Design the rail that strips twelve disposable tips from a pipette. Heights are from the cones' ends, in mm.

The cones stand 9 apart in a glass-filled frame that hardly grows with heat; above the tips their shanks are 7.6 across. Seated tips have their collars' tops at 9, and the collars are 8.4 to 8.8 outside. Each grips with 5 N at first, then more lightly until it has passed an O-ring whose lower edge is at 5. The thumb should need about 30 N in all, springs included.

The rail hangs under a sliding case, 125.6 × 33 with 1.6 walls, corners of radius 5 and faces bowed to a radius of 600, whose lower edge is an arc of radius 1200 with its lowest point at 25.5. At x ±60.7 the case has hooks, 6 wide, with 0.6 barbs facing outward and their tops at 22.5. At rest the rail stops against a fixed strip at 20; from there it moves 14 down.

It must come off for cleaning, and goes through the autoclave at 121 °C. 6,000 a year.

Twelve tips at 5 N make 60 N, twice what the thumb should give, so they must not all let go together. The underside has six levels, 0.4 mm apart: the middle pair's face is at 16.4 mm and the outermost at 18.4. The tips leave pair by pair from the middle. I estimate a peak of 31 N with the springs, which is still to be tested. After 14 mm the last face is at 4.4 mm, so even those collars have passed the O-ring.

PP bears the autoclave, but grows more than the frame: about 0.6 mm at the outer cones for 100 °C. The slots are 8 mm wide, narrower than any collar, and get longer toward the ends to allow for this.

The part is a moulded tray whose rim follows the case's arc. Four tongues line it up with the case. A pocket at each end takes a hook and is open through the floor, so a 1 mm pin can push the hook free, and the mould needs no slide.

The model, in CadQuery:

```python
"""Ejector rail. Its slots, narrower than any tip's collar, strip the tips pair by pair from the middle. A 1 mm pin frees each hook through the floor."""

import math

import cadquery as cq

DRAFT = 0.6
PLAY = 0.2
CHANNELS, PITCH = 12, 9  # pitch 9, a row of a 96-well plate
SHANK_D = 7.6
CHANNEL_AT = [(k - (CHANNELS - 1) / 2) * PITCH for k in range(CHANNELS)]
STRIP_Z = 20
CASE_X = 62.8
CASE_Y = 16.5
FACE_R = 600
CASE_CORNER = 5
SEAM_Z = 25.5
SEAM_R = 1200
STRIPPER_Z = 18
STEP_H, STEP_B = 0.4, 10.6  # the ejector rail's steps, one for each pair of tips
HOOK_X, HOOK_W, HOOK_Z = 60.7, 6, 22.5


def blocks(places, size, start, end, taper=DRAFT):
    """Rectangular ribs or pockets, of that size at start, that narrow toward end."""
    return (
        cq.Workplane(origin=(0, 0, start))
        .pushPoints(places)
        .rect(*size)
        .extrude(end - start, taper=taper)
    )


def pair(x, y=0):
    return [(-x, y), (x, y)]


MIDDLE = [(0, 0)]


def case_plan(inset):
    """The case's outline: bowed faces and rounded ends."""
    plan = cq.Sketch().rect(2 * (CASE_X - inset), 3 * CASE_Y)
    for side in (-1, 1):
        plan = plan.push([(0, side * (FACE_R - CASE_Y))]).circle(FACE_R - inset, mode="i").reset()
    plan = plan.vertices().fillet(CASE_CORNER - inset).reset()
    return plan.faces().val().outerWire()


def case_block(inset, start, end, taper):
    """The case's outline at start, lofted down to a narrower one at end."""
    upper = case_plan(inset)
    lower = upper.offset2D(-(start - end) * math.tan(math.radians(taper)), "intersection")[0]
    loft = cq.Solid.makeLoft(
        [upper.moved(cq.Location((0, 0, start))), lower.moved(cq.Location((0, 0, end)))]
    )
    return cq.Workplane(obj=loft)


def vault(centre, radius):
    """A wide arc across the case."""
    return cq.Workplane("XZ", origin=(0, 0, centre)).cylinder(3 * CASE_Y, radius)


top = SEAM_Z + 2
rail = (
    case_block(0.1, top, STRIPPER_Z, taper=2)
    .cut(case_block(1.85, top, STRIP_Z, taper=2))
    .cut(vault(SEAM_Z + SEAM_R, SEAM_R))
)
rim = rail.faces(">Z").val().outerWire().Edges()
rail = rail.newObject(rim).chamfer(0.4)

rail = rail.cut(blocks(MIDDLE, (CHANNELS * PITCH + 2, STEP_B), STRIPPER_Z, STRIPPER_Z + STEP_H, taper=0))
for k in range(1, CHANNELS // 2):
    rail = rail.union(
        blocks(MIDDLE, ((CHANNELS - 2 * k) * PITCH - 2, STEP_B), STRIP_Z, STRIPPER_Z + (1 - k) * STEP_H, taper=0)
    )

for x in CHANNEL_AT:
    growth = 0.012 * x  # against the frame, at 121 C
    width = SHANK_D + 2 * PLAY
    rail = rail.cut(
        cq.Workplane(origin=(x - growth / 2, 0, STRIPPER_Z - 2))
        .slot2D(abs(growth) + width, width)
        .extrude(5, taper=DRAFT)
    )

rail = rail.cut(blocks(pair(HOOK_X + 0.15), (1.2, HOOK_W + 0.6), STRIPPER_Z, HOOK_Z + PLAY))
for side in (-1, 1):  # tongues that line it up with the case
    rail = rail.union(blocks(pair(3 * PITCH, side * 13.5), (5, 2.2), STRIP_Z, SEAM_Z))
    rail = rail.union(blocks(pair(3 * PITCH, side * 13.2), (4.6, 1.2), SEAM_Z, SEAM_Z + 2.5))

result = rail
```
